Inside each drone motor two 6901 ball bearings share one bored seat, 24.02 mm in diameter, with 14 mm between their facing sides. The outer rings must be kept at that distance.

An aluminium spacer for the inner rings, 15 mm outside and 14 mm long, turns with the shaft in the same space. The part may touch only the outer rings, close to their rims.

The propeller's pull, up to 180 N along the shaft, can pass from one outer ring to the other through this part. If its length differs from the inner spacer's, the balls are loaded sideways, also when the motor gets hot. One bearing is bonded in before it, the other after. 12,000 a year.

Length is what matters here, so the part is a plain ring, 14 mm long, with its end faces held within 0.02 mm. I choose 6061 because the inner spacer is aluminium too: both grow alike as the motor warms, and the balls stay free.

The outside is 23.9 mm, which slides into the 24.02 mm seat without force. The bore is 21 mm. That keeps contact near the rims of the outer rings and leaves 3 mm all round the turning spacer.

The wall of 1.45 mm gives about 100 mm² of section, so 180 N causes under 2 MPa.

It is turned from tube that already has the 21 mm bore. Only the outside and the ends are cut, and both ends are finished in one chucking, so they come out parallel.

The model, in build123d:

```python
"""Bearing spacer."""

from math import radians, sin, tan
from build123d import *

ADD = Mode.ADD
BEARING_D = 24
BEARING_W = 6
BEARING_Z = (26, 46)
BEARING_SPAN = BEARING_Z[1] - BEARING_Z[0] - BEARING_W


def box(x0, x1, y0, y1):
    return [(x0, y0), (x1, y0), (x1, y1), (x0, y1)]


def winding(points):
    return 1 if sum(a[0] * b[1] - a[1] * b[0] for a, b in zip(points, points[1:] + points[:1])) > 0 else -1


def sketch(points, plane=Plane.XY, r=0):
    """A polygon with corners of radius r; a third number at a corner is its own radius."""
    points, corners, edges = points[::winding(points)], [], []
    for before, p, after in zip(points[-1:] + points[:-1], points, points[1:] + points[:1]):
        tip, radius = Vector(p[:2]), p[2] if len(p) > 2 else r
        a, b = ((Vector(q[:2]) - tip).normalized() for q in (before, after))
        half = radians(a.get_angle(b)) / 2
        round_off = radius and half < radians(88)
        corners.append([tip + a * radius / tan(half), tip + (a + b).normalized() * (radius / sin(half) - radius), tip + b * radius / tan(half)] if round_off else [tip])
    for corner, following in zip(corners, corners[1:] + corners[:1]):
        edges += [Edge.make_three_point_arc(*corner)] if len(corner) == 3 else []
        edges.append(Edge.make_line(corner[-1], following[0]))
    return Face(Wire(edges)).move(plane.location)


def turned(profile, plane=Plane.XY, mode=ADD):
    """A profile of (radius, height), revolved about the plane's normal."""
    section = Plane(plane.origin, x_dir=plane.x_dir, z_dir=-plane.y_dir)
    return revolve(sketch(profile, section), Axis(plane.origin, plane.z_dir), mode=mode)


with BuildPart() as spacer:
    turned(box(10.5, BEARING_D / 2 - 0.05, 0, BEARING_SPAN))

result = spacer.part
```
